- Job: an ornamental seat for the cone finial at each top corner of a gilt carriage clock, four a clock, 240 a year.
- Below: a flat plate with an M4 rod standing up through it, 8 mm from the nearest edge.
- Above: the cone, which screws down on the rod and clamps cup and plate. Its foot is 8 mm across and flat. It swells to 15 mm at 4.8 above the foot and 17.5 mm at 10.5. The rod ends 11 mm above the plate, and the cone needs at least 6 mm of thread on it.
- Load: a snatch at the handle lifts the plate with about 38 N at each corner, and the cup holds it down.
- Should look like leaves opening round the cone.

The load is small, so looks and thread length shape this piece. The seat lies 4.5 mm above the plate, which leaves the cone 6.5 mm of rod. It is 8.6 mm across for the 8 mm foot, and the inside then opens with the cone.

It is C360 brass, turned first: a collar 11.5 mm across and 3.5 high, which stays on the plate, then a flare to 20.5 mm at a height of 12. A 4.2 mm hole clears the rod.

The mill then cuts the flare into eight pointed leaves, which part near the rim. Valleys have a radius of 0.8 mm. Outside, the seams widen to 1.5 mm and the shallow midribs are about 1 mm wide, both with a floor of 0.75 mm radius, so one 1.5 mm cutter can do them all, the seams and midribs from below. A midrib that began 4.5 mm above the plate would stand on a ledge 0.26 mm deep, which a cutter from below cannot leave. So each midrib runs straight down from there and out of the flare, and passes the collar at 0.3 mm. No casting pattern is needed. The leaves are about 1 mm thick at their tips, but the mill leaves their sides with sharp edges, of only 29 degrees in the valleys. These could cut a finger or catch a cloth, so a fine file, run through each valley from the side before gilding, blunts them to a land about 0.2 mm wide. No edge there is then under 90 degrees. Gilding finishes it.

The part in CadQuery (millimetres):

```python
"""Leaf cup."""

import math

import cadquery as cq


def at(r, angle):
    """A corner of an outline, by radius and angle."""
    return r * math.cos(math.radians(angle)), r * math.sin(math.radians(angle))


COLLAR_D, COLLAR_H, CUP_D, CUP_H, CUP_LEAVES, CUP_SEAT = 11.5, 3.5, 20.5, 12, 8, 4.5
BORE_R = 2.1


def toothed(count, height, *corners):
    """A wheel from the corners (r, angle, radius) of one tooth, starting at a sharp one."""
    points = [at(r, angle + 360 * k / count) for k in range(count) for r, angle, _ in corners]
    wheel = cq.Workplane("XY").polyline(points).close().extrude(height)
    for r, radius in sorted({(r, radius) for r, _, radius in corners if radius}):
        wheel = (
            wheel.edges("|Z")
            .filter(lambda e: abs(math.hypot(e.Center().x, e.Center().y) - r) < 1e-4)
            .fillet(radius)
        )
    return wheel


def cup_blank():
    return (
        cq.Workplane("XZ")
        .polyline([
            (BORE_R, 0), (COLLAR_D / 2, 0), (COLLAR_D / 2, COLLAR_H),
            (CUP_D / 2, CUP_H - 0.5), (CUP_D / 2, CUP_H), (9.2, CUP_H),
            (7, 8), (4.3, CUP_SEAT), (BORE_R, CUP_SEAT),
        ])
        .close()
        .revolve(360, (0, 0, 0), (0, 1, 0))
    )


def cup_star():
    half = 180 / CUP_LEAVES
    return toothed(
        CUP_LEAVES, CUP_H,
        (CUP_D / 2 + 0.3, 0, 0), (9.6, half * 0.55, 3), (7.4, half, 0.8), (9.6, half * 1.45, 3),
    )


def edge_cut():
    """A rounded V, filed through a valley from the side: it leaves a land about 0.2 wide on the leaves' sharp edges."""
    vee = cq.Workplane("YZ", origin=(6, 0, 0)).polyline([(0, 8.5), (1.8, 12.28), (-1.8, 12.28)]).close().extrude(6)
    return vee.edges("<Z").fillet(0.53)


SEAM_W = 1.5
CUP_CUTS = {
    "seams": (180 / CUP_LEAVES, cq.Vector(COLLAR_D / 2 + 0.8, 0, COLLAR_H), cq.Vector(8.6, 0, 8.5)),
    "midribs": (0, cq.Vector(6.8, 0, 4.5), cq.Vector(9.3, 0, 8.8)),
}

result = cup_blank().intersect(cup_star())
for way, start, end in CUP_CUTS.values():
    section = cq.Workplane("XY", origin=start.toTuple()).center(1, 0).slot2D(2 + SEAM_W, SEAM_W).val()
    # The cutter comes from below, so each groove also runs straight down from its start
    runs = [cq.Solid.extrudeLinear(section, [], run) for run in (end - start, cq.Vector(0, 0, -start.z))]
    groove = cq.Workplane(obj=runs[0].fuse(runs[1]))
    for k in range(CUP_LEAVES):
        result = result.cut(groove.rotate((0, 0, 0), (0, 0, 1), way + 360 * k / CUP_LEAVES))
for k in range(CUP_LEAVES):
    result = result.cut(edge_cut().rotate((0, 0, 0), (0, 0, 1), (k + 0.5) * 360 / CUP_LEAVES))
```
